- Carries the motion of a crank in a robot's forearm to the wrist block, 86 mm away.
- Both ends swing on fixed steel pins of 6 mm. Centre distance: 86 mm.
- On each pin there are 3.3 mm between the face behind and the head of the retaining screw.
- Room across, from the line between the pins: 8 mm on the side away from the wrist's axis. On the side toward it, only 4.4 mm when crank and link stand at 147°: there the link passes an 8.6 mm bush on that axis, 13 mm along from the block's pin, and the edge of the wrist's cuff, 40 mm along.
- Torque: 12 N m peak and 4 N m continuous on a 16 mm crank. The angle between crank and link runs from 32° to 147°, so the force reaches 1.4 kN, in push and pull.
- Slow, part-turn motion; dust; no regular greasing.
- 400 a year.

With 3.3 mm between the faces there is no width for a proper bush, so the link is its own bearing. Phosphor bronze runs on steel pins with little grease. The outline is laser cut from 3 mm sheet, and the two holes are then reamed to 6.04 mm.

The sheet leaves 0.3 mm of side play. The eyes are 10.6 mm across, with 2.28 mm of metal beside each pin: 1,400 / (2 × 2.28 × 3) = 102 MPa at the peak.

Between the eyes the link is 7.4 mm wide, which leaves 4.4 − 3.7 = 0.7 mm to the bush and the cuff at 147°; it must not be made wider there. In push it could buckle across its thin side: π² × 110,000 × 16.65 / 86² = 2.4 kN, or 1.7 times the peak. Pressure on the pins is 1,400 / (6 × 3) = 78 MPa at the peak, and about a third of that at the continuous torque.

The part in OpenSCAD (millimetres):

```openscad
// Wrist link.

$fn = 96;

FOREARM = 235;
SLIP = 0.04;
MID_LENGTH = 46;
FOREARM_TOP = -58;
FOREARM_FACE = FOREARM_TOP - MID_LENGTH;
WRIST_DRIVE = -45;
WRIST_AXIS = -FOREARM - FOREARM_FACE;
WRIST_LINK_T = 3;
STUD_D = 6;
EPS = 0.01;

function turn(a) = a - 360 * floor(a / 360);

// The direction from a wheel's centre to where the belt leaves it for the next wheel.
function run(p, q) =
    atan2(q[1] - p[1], q[0] - p[0]) - 90
    - asin((q[2] - p[2]) / norm([q[0] - p[0], q[1] - p[1]]));

function arc(w, a, sweep) =
    let (n = max(1, ceil(abs(sweep) * $fn / 360)))
    [for (i = [0:n]) [w[0] + w[2] * cos(a + sweep * i / n), w[1] + w[2] * sin(a + sweep * i / n)]];

// The outline of a belt laid anticlockwise round [u, v, radius]; a negative radius is a hollow.
module wrap(wheels) {
    n = len(wheels);
    runs = [for (i = [0:n - 1]) run(wheels[i], wheels[(i + 1) % n])];
    polygon([
        for (i = [0:n - 1])
            let (
                a = runs[(i + n - 1) % n],
                b = runs[i],
                sweep = wheels[i][2] >= 0 ? turn(b - a) : -turn(a - b)
            )
            each arc(wheels[i], a, sweep)
    ]);
}

WRIST_LINK = WRIST_DRIVE - WRIST_AXIS;

module link() {
    difference() {
        linear_extrude(WRIST_LINK_T)
            wrap([
                [0, 0, 5.3],
                [-13.7, -12, -10],
                [-13.7, 12 - WRIST_LINK, -10],
                [0, -WRIST_LINK, 5.3],
                [13.7, 12 - WRIST_LINK, -10],
                [13.7, -12, -10]
            ]);
        for (y = [0, -WRIST_LINK])
            translate([0, y, -EPS])
                cylinder(d = STUD_D + SLIP, h = WRIST_LINK_T + 2 * EPS);
    }
}

link();
```
